Each trolley has two short rear legs, so 800 a year. The leg carries a swivel caster and plugs into a base made of two level plates 78 mm apart, where two upright 19.05 mm pins hold it; it must come out for shipping. From the inner pin as datum, the second pin is 112 mm outward and the caster's stem 410 mm outward. The stem's holder offers the leg an upright flat face, 63 mm wide and 87 mm high, 38 mm short of the stem's axis. On an uneven floor one caster may carry 1.3 kN, and its wheel touches the ground up to 63.5 mm beyond the stem. Inward of the datum there are 30 mm before the opposite leg gets in the way.

The gap between the plates chooses the section: 76.2 × 50.8 mm tube stands upright in 78 mm with 1.8 mm of play, which the weight takes up. The wall is 4.8 mm, in S355.

At the outer pin the caster's load has a lever of 410 − 112 + 63.5 = 361.5 mm, or 470 Nm. The pin hole takes steel from the top and bottom walls, just where bending is highest, and still the stress is only about 34 MPa.

The tube is sawn square at both ends, 391 mm long. One end butts on the holder's flat face for welding, with 6 mm to spare on each side for the fillet. The other runs 19 mm past the inner pin. Two 20 mm holes are drilled straight through in a jig, which keeps their pitch true to the plates and leaves room for powder coat.

The part in CadQuery (millimetres):

```python
"""Rear leg."""

import cadquery as cq

HOLE_3_4 = 20
BOSS_R = 38
LEG_H = 76.2
LEG_W = 50.8
LEG_R = 9.5
LEG_TAIL = 19
LEG_WALL = 4.8
REAR_PITCH = 112
REAR_REACH = 410
pitch = REAR_PITCH
reach = REAR_REACH

length = LEG_TAIL + reach - BOSS_R

bore = (
    cq.Workplane("YZ", origin=(-LEG_TAIL, 0, 0))
    .rect(LEG_W - 2 * LEG_WALL, LEG_H - 2 * LEG_WALL)
    .extrude(length)
    .edges("|X")
    .fillet(LEG_R - LEG_WALL)
)

holes = (
    cq.Workplane("XY")
    .pushPoints([(0, 0), (pitch, 0)])
    .circle(HOLE_3_4 / 2)
    .extrude(LEG_H, both=True)
)

tube = (
    cq.Workplane("YZ", origin=(-LEG_TAIL, 0, 0))
    .rect(LEG_W, LEG_H)
    .extrude(length)
    .edges("|X")
    .fillet(LEG_R)
    .cut(bore)
    .cut(holes)
)

result = tube
```
